Rear right arm of a folding toy quadcopter, 200,000 a year. Datum: rotor axis at the arm's top face; x outward, z up, mm.

- Pivot: upright, at (−72, 5), turning 119°. A 3.9 post reaches z 2.6. A 6.1 socket above opens at z −1.5. The root has z −8.4 to −1.5.
- A sprung wedge holds both end positions: tip 0.8 wide, 4.1 from the pivot axis, flanks 50°, z −2.9 to −1.8, at 212° from +x when open and 93° folded.
- Motor, 8.5 x 20, along x: axis z −5.5, front face x −8.6. It needs air. A foam pad, 1 thick, on each side wall at x −20 keeps it from turning. Two 0.8 leads go round the pivot, plugs fitted.
- Rotor bush, 3 diameter: flange bears upward at z −2.6. A 15.5 gear turns below it.
- A cover closes the underside at z −11, with 1.4 screws at (−10.5, ±6.4), (−41, 0) and (9.6, 0). Its collar takes the place of the wall round the gear beyond x 3.5, up to z −5.2, and its two screw ears stand in gaps in the side walls, up to z −7.
- Loads: 0.55 N lift; 15 N sideways at the rotor end, against the shell's slot. The hub turns above z 4, and its neck, 5.5 in diameter, reaches down to z −0.02.

The motor decides the section: an 8.5 mm can with some room beside it, inside 1 mm walls, gives a channel 12.2 mm wide and 11 mm high outside, open below for the cover. ABS, injection moulded, forms the channel, motor saddles, bush seat and screw bosses in one shot.

The hard load is 15 N at 72 mm, or 1,080 N mm at the pivot. The root therefore has 2.2 mm walls running into a closed barrel, 6 mm outside with a 4 mm bore. With its stub in the upper socket the barrel is 11.1 mm long, which keeps the arm from rocking on the post.

Two notches in a band round the barrel take the wedge. They are cut so that it bears on the flanks and not on the floor, which removes the play. Under the band an open groove, 2 mm wide and 1.3 mm high, takes the leads from below, so their plugs needn't pass through a hole. Six 2.2 mm holes over the motor let air in.

The part in CadQuery (millimetres):

```python
"""Rear right arm. The solid's origin is the brief's datum; REAR gives pivot_y and heights in the aircraft's frame, where the arm's top face is at z 18."""

import math
import cadquery as cq

SIDES = (1, -1)
THIN, DRAFT, SLIGHT = 1.0, 1.0, 0.6  # walls, and the draft outside and on ribs


class SMALL:  # covers and boards
    pilot, boss = 1.1, 3.0


ARM_LENGTH, ARM_OFFSET, ARM_HALF, ARM_HEIGHT = 72, 5, 6.1, 11
FOLDED = 87


class REAR:
    pivot_y, way, sweep, top = 31.2, -1, 32, 18
    root_low, root_high, flare = 9.7, 16.3, 18
    step_top, step_low = 22.5, 24
    root_wall, stub = 2.2, 4.5
    lead_way = (-91, 3.8)  # where the leads meet the barrel, and how far from there they leave the wall


ROOT_R = 3.8
BAND_R = 4.6
BARREL_D = 6
BARREL_BORE = 4
COVER_END = 11
LEAD_WAY = (2, 1.3)
DETENT_AT, FINGER_AT, DETENT_TIP, DETENT_FLANK, DETENT_PRELOAD = 4.1, 4.9, 0.8, 50, 0.07  # the wedge holds the arm with about 35 mN m
POD_R, POD_CROWN_R, POD_CROWN, POD_WELL_R, POD_WELL = 9.2, 7.5, 2, 3.5, -0.3
POD_RIB_D, POD_RIB_ANGLE, POD_RIB_TOP, POD_BEAD, POD_BEAD_D = 2.2, 29, -1.2, (-7.5, 6), 1.7
COLLAR_FROM = 3.5
COLLAR_TOP = -5.2
KEY_X = 9.6
KEY_DEPTH = 2.8
KEY_HALF = 1.8
KEY_LOW = -9
ARM_HOLES, ARM_HOLE_Y, ARM_HOLE_D = (-12.2, -17.1, -22), 2.15, 2.2
EAR = (-10.5, 6.4)
EAR_SPLIT = -7
ARM_SCREW_X = -41
MOTOR_D = 8.5
MOTOR_LENGTH = 20
MOTOR_FACE = -8.6
MOTOR_Z = -5.5
SADDLES = (-14.65, -25.5)
MOTOR_FLOAT = 0.3
BUSH_D = 3
BUSH_SEAT = 2.96
UPPER_BUSH = -2.6


def tan(degrees):
    return math.tan(math.radians(degrees))


def polar(r, degrees, about=(0, 0)):
    return about[0] + r * math.cos(math.radians(degrees)), about[1] + r * math.sin(math.radians(degrees))


def box(x0, x1, y0, y1, r=0):
    return [(x0, y0, r), (x1, y0, r), (x1, y1, r), (x0, y1, r)]


def outline(corners, inset=0.0):
    """A polygon with rounded corners, set in by inset."""
    spots = [cq.Vector(c[0], c[1], 0) for c in corners]
    way = math.copysign(1, sum(a.cross(b).z for a, b in zip(spots, spots[1:] + spots[:1])))
    turns = []
    for k, corner in enumerate(corners):
        into = (spots[k] - spots[k - 1]).normalized()
        out = (spots[(k + 1) % len(spots)] - spots[k]).normalized()
        bend, mean = math.atan2(into.cross(out).z, into.dot(out)), (into + out).normalized()
        tip = spots[k] + cq.Vector(-mean.y, mean.x, 0) * (way * inset / math.cos(bend / 2))
        r = max(corner[2] - inset * math.copysign(1, bend * way), 0.15) if corner[2:] and corner[2] else 0
        reach = r * math.tan(abs(bend) / 2)
        turns.append((tip - into * reach, into, tip + out * reach))
    edges = []
    for (start, into, end), after in zip(turns, turns[1:] + turns[:1]):
        if (end - start).Length > 1e-6:
            edges.append(cq.Edge.makeTangentArc(start, into, end))
        edges.append(cq.Edge.makeLine(end, after[0]))
    return cq.Wire.assembleEdges(edges)


def prism(corners, z0, z1, inset=0.0, draft=DRAFT, edge=0.0):
    """The outline at z0, drafted toward z1, with a chamfer of edge there."""
    stops = [(z0, 0), *[(z1 + math.copysign(edge, z0 - z1), 0)] * bool(edge), (z1, edge)]
    wires = [outline(corners, inset + more + abs(z - z0) * tan(draft)).moved(cq.Location((0, 0, z))) for z, more in stops]
    return cq.Workplane(obj=cq.Solid.makeLoft(wires, True))


def spun(profile, at=(0, 0)):
    """A profile (r, z), revolved about the upright through a point."""
    plane = cq.Plane.named("XZ", (at[0], at[1], 0))
    wire = outline(profile).moved(cq.Location(plane))
    return cq.Workplane(plane).add(wire).toPending().revolve(360, (0, 0, 0), (0, 1, 0))


def post(at, z0, z1, d, draft=SLIGHT, edge=0.0):
    """A round post or hole, d across at z0, drafted toward z1, with a chamfer of edge there."""
    r = d / 2 - abs(z1 - z0) * tan(draft)
    return spun([(0, z0), (d / 2, z0), *[(r, z1 + math.copysign(edge, z0 - z1))] * bool(edge), (r - edge, z1), (0, z1)], at)


def pilot(at, z0, z1, screw):
    """The cored hole of a thread-forming screw, with its lead-in at z0."""
    lead = z0 + math.copysign(0.25, z1 - z0)
    return spun([(0, z0), (screw.pilot / 2 + 0.2, z0), (screw.pilot / 2, lead), (screw.pilot / 2, z1), (0, z1)], at)


def turned(corners, about, degrees):
    c, s = polar(1, degrees)
    return [(about[0] + x * c - y * s, about[1] + x * s + y * c) for x, y in corners]


def wedge(about, degrees, tip=DETENT_AT, out=0.0):
    """The wedge of a detent, pointing at a pivot from that direction, moved out by so much."""
    back, spread = FINGER_AT + 0.3, lambda r: DETENT_TIP / 2 + (r - out - DETENT_AT) / tan(DETENT_FLANK)
    return turned([(tip, -spread(tip)), (back, -spread(back)), (back, spread(back)), (tip, spread(tip))], about, degrees)


ARM_PIVOT = (-ARM_LENGTH, ARM_OFFSET)
ARM_PLAN = [polar(ROOT_R, 240, ARM_PIVOT), (REAR.flare - ARM_LENGTH, -ARM_HALF, 6), (-3, -ARM_HALF),
            (-3, ARM_HALF), (9 - ARM_LENGTH, ARM_HALF, 4), polar(ROOT_R, 70, ARM_PIVOT)]

low, high = REAR.root_low - REAR.top, REAR.root_high - REAR.top
back, band = MOTOR_FACE - MOTOR_LENGTH, low + LEAD_WAY[1]


def arm_top(drop=0.0):
    """The top line (x, z), from the pod to the root."""
    x = REAR.step_top - ARM_LENGTH
    return [(30, -drop), (x + drop * 0.3, -drop), (x - 2.5 + drop * 0.3, high - drop), (-100, high - drop)]


def arm_bottom(lift=0.0):
    """The bottom line (x, z), from the root to the pod."""
    x = REAR.step_low - ARM_LENGTH
    return [(-100, low + lift), (x - 4.6 + lift * 0.4, low + lift), (x + lift * 0.4, lift - ARM_HEIGHT), (30, lift - ARM_HEIGHT)]


def arm_skin(inset):
    base = -ARM_HEIGHT - (2 if inset else 0)
    side = cq.Workplane("XZ").polyline(arm_top(inset) + arm_bottom(base + ARM_HEIGHT)).close().extrude(20, both=True)
    skin = prism(ARM_PLAN, base, 0.01, inset - (-ARM_HEIGHT - base) * tan(DRAFT), edge=0 if inset else 0.45).intersect(side)
    if inset:
        room = [(POD_R - 0.2 - inset, 0.3 - inset), (POD_CROWN_R - inset, 0.3 - inset), (POD_CROWN_R - inset, POD_CROWN - inset),
                (POD_WELL_R + inset, POD_CROWN - inset), (POD_WELL_R + inset, POD_WELL - inset), (0, POD_WELL - inset)]
        return skin.union(spun([(0, base), (POD_R - inset, base), *room]))
    shoulder = [(POD_R - 0.2, 0.3, 0.6), (POD_CROWN_R + 0.1, 0.3), (POD_CROWN_R, POD_CROWN, 0.7), (0, POD_CROWN)]
    skin = skin.union(spun([(0, base), (POD_R, base), *shoulder]))
    return skin.cut(post((0, 0), POD_WELL, POD_CROWN + 1, 2 * POD_WELL_R, 0))


def collar_gap():
    """Where the cover's collar takes the place of the pod's wall."""
    return prism(box(COLLAR_FROM, 14, -12, 12), COLLAR_TOP, -ARM_HEIGHT - 1, draft=-DRAFT)


def ear_gaps():
    """Where the cover's ears stand in the arm's walls."""
    half = SMALL.boss / 2 + 0.35
    return prism(box(EAR[0] - half, EAR[0] + half, -9, 9), EAR_SPLIT, -ARM_HEIGHT - 1, draft=-DRAFT)


def root_walls():
    """Thick walls that carry the arm's bending and the stop's force into the ring."""
    walls = prism(box(-90, REAR.step_low - ARM_LENGTH - 1, -20, 20), 1, -ARM_HEIGHT - 1)
    return walls.cut(prism(ARM_PLAN, -ARM_HEIGHT - 1, 1, REAR.root_wall))


def motor_bed(more=0.0):
    start = back - MOTOR_FLOAT
    return cq.Workplane("YZ", origin=(start, 0, MOTOR_Z)).circle((MOTOR_D + more) / 2).extrude(MOTOR_FACE + 0.1 - start)


def lead_way():
    """A groove in the root's underside, into which the leads are laid from the channel to the barrel."""
    (angle, mouth), (width, height) = REAR.lead_way, LEAD_WAY
    r = BARREL_D / 2 - 0.1
    plan = [(r, -mouth - 5.5), (r + width, -mouth - 5.5), (r + width, -mouth), (8, -mouth), (8, 6), (0, 6), (0, 0), (1.5, -2.4), (r, -4)]
    return prism(turned([(x, REAR.way * y) for x, y in plan], ARM_PIVOT, angle), low + height, low - 1, draft=-SLIGHT)


body = arm_skin(0)
body = body.union(post(ARM_PIVOT, high, band, 2 * BAND_R, -SLIGHT))  # band for the detent's notches
for s in SIDES:  # beads between pod and arm
    body = body.union(post((POD_BEAD[0], s * POD_BEAD[1]), -ARM_HEIGHT, -0.5, POD_BEAD_D, edge=0.3))

room = arm_skin(THIN).cut(root_walls())
room = room.cut(post(ARM_PIVOT, high - 2 * THIN, high, 2 * COVER_END, 0))  # a thicker roof at the root
body = body.cut(room)

inside = post((0, 0), UPPER_BUSH, 0, BUSH_D + 2, 0)
inside = inside.union(post((ARM_SCREW_X, 0), -ARM_HEIGHT + 2.3, 0, SMALL.boss, -SLIGHT))
supports = cq.Workplane("XY")
for x in (back - MOTOR_FLOAT - 1, MOTOR_FACE + 0.1):  # the motor's end stops
    supports = supports.union(cq.Workplane("XY", origin=(x, 0, -3.2)).box(1, 14, 3.2, centered=(False, True, False)))
for x in SADDLES:
    supports = supports.union(prism(box(x - 0.5, x + 0.5, -7, 7), MOTOR_Z + 0.1, 0, draft=-SLIGHT))
inside = inside.union(supports.cut(motor_bed(more=-0.04)))
body = body.union(inside.intersect(arm_skin(THIN / 2)))

body = body.cut(post((0, 0), UPPER_BUSH, 0, BUSH_SEAT, 0))
body = body.cut(post((0, 0), UPPER_BUSH + 0.3, UPPER_BUSH - 0.1, BUSH_SEAT, -35))
body = body.cut(pilot((ARM_SCREW_X, 0), -ARM_HEIGHT + 2.3, -3, SMALL))

# Pod: two ribs, a key that locates the cover's collar and takes its screw, and two screw ears
for s in SIDES:
    body = body.union(post(polar(POD_R - 0.05, s * POD_RIB_ANGLE), COLLAR_TOP, POD_RIB_TOP, POD_RIB_D, edge=0.4))
body = body.cut(collar_gap())
key = box(KEY_X - KEY_DEPTH / 2, KEY_X + KEY_DEPTH / 2, -KEY_HALF, KEY_HALF, 0.4)
body = body.union(prism(key, KEY_LOW, COLLAR_TOP + 0.4, draft=SLIGHT))
body = body.cut(pilot((KEY_X, 0), KEY_LOW, COLLAR_TOP - 0.3, SMALL))
for s in SIDES:
    body = body.union(post((EAR[0], s * EAR[1]), EAR_SPLIT, -1.6, SMALL.boss, edge=0.5))
    body = body.cut(pilot((EAR[0], s * EAR[1]), EAR_SPLIT, -2.5, SMALL))
body = body.cut(ear_gaps())
holes = (  # cooling holes over the motor
    cq.Workplane("XY", origin=(0, 0, -THIN - 0.2))
    .pushPoints([(x, s * ARM_HOLE_Y) for x in ARM_HOLES for s in SIDES])
    .circle(ARM_HOLE_D / 2)
    .extrude(2)
)
body = body.cut(holes)

# Root: a closed barrel on the lower shell's post, whose upper end is a stub in the top shell
body = body.cut(lead_way())
body = body.union(post(ARM_PIVOT, high, low, BARREL_D, SLIGHT))
body = body.union(post(ARM_PIVOT, high, high + REAR.stub, BARREL_D, SLIGHT, 0.4))
body = body.cut(post(ARM_PIVOT, low, high + REAR.stub, BARREL_BORE))
body = body.cut(post(ARM_PIVOT, low + 0.3, low - 0.1, BARREL_BORE - 0.02, -35))
for angle in (180 + REAR.sweep, 180 - FOLDED):  # the wedge bears on a notch's flanks, and not on its floor
    notch = wedge(ARM_PIVOT, angle, DETENT_AT - 0.1, DETENT_PRELOAD)
    body = body.cut(prism(notch, high + 0.1, band - 0.1, draft=SLIGHT))

result = body
```
